Here is the link between a stage's carriage and the energy chain beside it. Datum: x from the carriage's side face, y from its middle, z from the granite.

The carriage has M4 threads, 8 deep, at y = 120 and 136, and 3 mm pins standing 3.5 mm out at y = 80 and 95, all at z = 100.5. Below them, at y = 142, z = 86, a screw head stands 1.7 mm proud of the face.

The chain's end bracket has its flat back at x = 32.5, with M3 threads at y = 75, z = 16.8 and 30.8. It sits in a tray: the tray's inner wall fills x = 0 to 2.3 up to z = 39, and its lined floor is at z = 5.3. The arm must pass over that wall and move freely along y.

Half a kilogram of chain and leads is accelerated at 10 m/s², so the pull is about 5 N, reversing all day. Dusty room, 60 a year.

The arm must step out 32.5 mm and drop into the tray, so it is a strap cranked by two 45 degree bends. The upper bend is at z = 92, which takes the sheet outward before it reaches the screw head at 86. The lower one is near z = 62, well above the tray's wall. The foot ends at z = 9, 3.7 mm over the lined floor.

The strap is 84 mm wide, enough to reach both the carriage screws at y = 136 and the chain's screws at y = 75. The pull runs along that width, where 2.28 mm sheet is very stiff, and 5 N is a small load for it.

The pin holes set the arm's height, so that the chain lies flat. Laser cutting and bending suit the shape. The 5052 sheet takes the 2.5 mm bend radius. Edges are broken and tumbled because leads run close by, then the arm is anodised.

CAD program (CadQuery, mm):

```python
"""Tow arm. Tows the chain from the carriage's M4 threads at y = 120 and 136; a like pair at y = -136 and -120 stays free for a bracket that locks the carriage in transport.

Here x is from the stage's middle, so the carriage's side face is at x = 280; y and z are as in the brief.
"""

import math

import cadquery as cq


def row(n, pitch):
    """n places about zero."""
    return [(k - (n - 1) / 2) * pitch for k in range(n)]


CLEAR = {3: 3.4, 4: 4.5, 5: 5.5, 6: 6.6}
WIDTH = 560
EDGE = WIDTH / 2
SIDE_T = 2.28
ACCESSORY_YS, ACCESSORY_Z = (-136, -120, 120, 136), 100.5
LEAD_D = 6  # the thickest
CHAIN_W = 37
TRAY_T = SIDE_T
TRAY_R = 2.5
TRAY_Z = 2.5
LINER_T = 0.5
LINER_Z, EDGE_BREAK = TRAY_Z + TRAY_T + LINER_T, 0.25
CHAIN_X, CHAIN_Z = 323, LINER_Z + CHAIN_W / 2  # the towed run's middle
ANCHOR_Y, ANCHOR_L, ANCHOR_T, ANCHOR_ZS = 75, 30, 7.5, row(2, 14)
TOW_X = CHAIN_X - LEAD_D / 2 - ANCHOR_T
TOW_W, TOW_TOP, TOW_KNEE, TOW_FOOT = 84, 107, 92, 9
TOW_Y = ANCHOR_Y + (TOW_W - ANCHOR_L) / 2
TOW_SCREWS, TOW_PINS = ([(y, ACCESSORY_Z) for y in ys] for ys in (ACCESSORY_YS[2:], (80, 95)))

# The sheet's two sides (x, z), with sharp 45 degree bends
MITRE = TRAY_T / 2 * math.tan(math.radians(22.5))
LOW_KNEE = TOW_KNEE + EDGE + TRAY_T - TOW_X
BACK = [(EDGE, TOW_TOP), (EDGE, TOW_KNEE - MITRE), (TOW_X - TRAY_T, LOW_KNEE - MITRE), (TOW_X - TRAY_T, TOW_FOOT)]
FRONT = [(EDGE + TRAY_T, TOW_TOP), (EDGE + TRAY_T, TOW_KNEE + MITRE), (TOW_X, LOW_KNEE + MITRE), (TOW_X, TOW_FOOT)]


def bend(x, z):
    """The bend edge along y through (x, z)."""
    return cq.selectors.NearestToPointSelector((x, TOW_Y, z))


strap = (
    cq.Workplane("XZ", origin=(0, TOW_Y, 0))
    .polyline(BACK + FRONT[::-1])
    .close()
    .extrude(TOW_W / 2, both=True)
    .edges("|Y")
    .edges(bend(*FRONT[1]) + bend(*BACK[2]))
    .fillet(TRAY_R)
    .edges("|Y")
    .edges(bend(*BACK[1]) + bend(*FRONT[2]))
    .fillet(TRAY_R + TRAY_T)
    .edges("|X")
    .fillet(TRAY_R)
    .edges()
    .filter(lambda edge: round(edge.Length(), 2) not in (TRAY_T, TOW_W))
    .chamfer(EDGE_BREAK)  # all round the cut rim
)

flange = cq.Workplane("YZ", origin=(EDGE, 0, 0))
screws = flange.pushPoints(TOW_SCREWS).circle(CLEAR[4] / 2).extrude(TRAY_T)
pins = flange.pushPoints(TOW_PINS).circle(CLEAR[3] / 2).extrude(TRAY_T)
anchor = (
    cq.Workplane("YZ", origin=(TOW_X, 0, 0))
    .pushPoints([(ANCHOR_Y, CHAIN_Z + z) for z in ANCHOR_ZS])
    .circle(CLEAR[3] / 2)
    .extrude(-TRAY_T)
)

result = strap.cut(screws).cut(pins).cut(anchor)
```
